- Lower bearing for the wire gate of a clean-room rack: it carries the wire's tip and keeps it off the aluminium.
- Datum: the mouth of a blind hole that runs upward from a ledge.
- Hole: 3.6 mm wide, 8.5 mm deep. Only 0.8 mm of aluminium stands on two sides of it.
- Wire: 2.5 mm stainless, entering from below. It is straight from 1.5 to 6.5 mm above the mouth, where its tip ends; below that it bends away.
- Load: about 12 N upward on the tip, while the gate swings through some 310 degrees.
- It must stay in place without glue, through washing and drying at 60 °C, and run without grease.
- Production: 1,000 a year.

The tip both turns and pushes, so the bearing needs a closed end: a small cup, fitted with its floor upward. Acetal runs dry on stainless and is soft enough to press into a hole with thin walls.

It is turned from rod in one chucking. The outside is 3.7 mm, 0.1 mm over the hole, and that press holds it; the gate's push only holds it against the hole's end. A 0.5 mm chamfer at the closed end leads it in.

The bore is drilled 2.7 mm and closes to about 2.6 mm when pressed, which leaves the wire 0.1 mm. It is 5 mm deep, the full straight length of the tip. The floor is 2 mm thick and fills the hole from 6.5 to 8.5 mm. On the wire's 4.9 mm² end, 12 N is 2.4 MPa, light for acetal.

The part in FreeCAD (millimetres):

```python
"""Gate cup, floor upward as fitted. Its open end is at z = 0, which lies 1.5 above the hole's mouth."""

import FreeCAD as App
import Part
from FreeCAD import Vector

EDGE = 0.5
GATE_BORE = 2.6
CUP_D, CUP_PRESS, CUP_L, CUP_FLOOR = 3.6, 0.1, 7, 2


def bore(part, at, along, d, depth):
    """Cuts a hole in the part that is being built."""
    return part.cut(Part.makeCylinder(d / 2, depth, Vector(*at), Vector(*along)))


cup = Part.makeCylinder((CUP_D + CUP_PRESS) / 2, CUP_L)
cup = cup.makeChamfer(EDGE, [e for e in cup.Edges if e.BoundBox.ZMin > CUP_L - 0.01])
cup = bore(cup, (0, 0, 0), (0, 0, 1), GATE_BORE + CUP_PRESS, CUP_L - CUP_FLOOR)  # closes as it is pressed in

result = cup
Part.show(result)
```
